The upright of a lifting tool is a 63.5 x 50.8 mm steel tube with 3.2 mm walls and 6 mm outer corners, and both of its ends must be closed. On the tube's middle plane, 14 mm ahead of its centre, the lower closure holds an adjustable M8 stop screw that is pushed upward with up to 3.6 kN, and the upper one takes an M8 lifting eye for the 48 kg tool. One part should serve both ends, so 20 are needed a year for indoor use.

One flat plate can do both jobs, because the screw and the eye share the same thread and position. It is laser-cut from 9.5 mm S235, then tapped M8.

The thickness gives the thread its length. Over 9.5 mm the stop's 3.6 kN shears the thread at roughly 20 MPa, so no nut has to be welded inside the tube.

The outline is 60.3 x 47.6 mm, half a wall smaller than the tube all round. The plate therefore sits on the end of the wall and leaves a 1.6 mm step for the weld bead. At the lower end the stop pushes the plate against the tube, so the weld does not carry that force.

The part in build123d (millimetres):

```python
"""Mast cap."""

import functools
from build123d import *

IN = 25.4
THICK_PLATE = 9.53
CRANK_X = -268
WALL = 0.125 * IN
MAST_X = -282
MAST_SIZE = (2.5 * IN, 2 * IN)
TUBE_R = 6
CAP_TAP_XY = (CRANK_X - MAST_X, 0)


@functools.cache
def cap_outline():
    with BuildSketch() as outline:
        RectangleRounded(MAST_SIZE[0] - WALL, MAST_SIZE[1] - WALL, TUBE_R - WALL / 2)
    return outline.sketch


with BuildPart() as cap:
    extrude(cap_outline(), THICK_PLATE)
    with Locations(CAP_TAP_XY):
        Hole(8 / 2)

result = cap.part
```
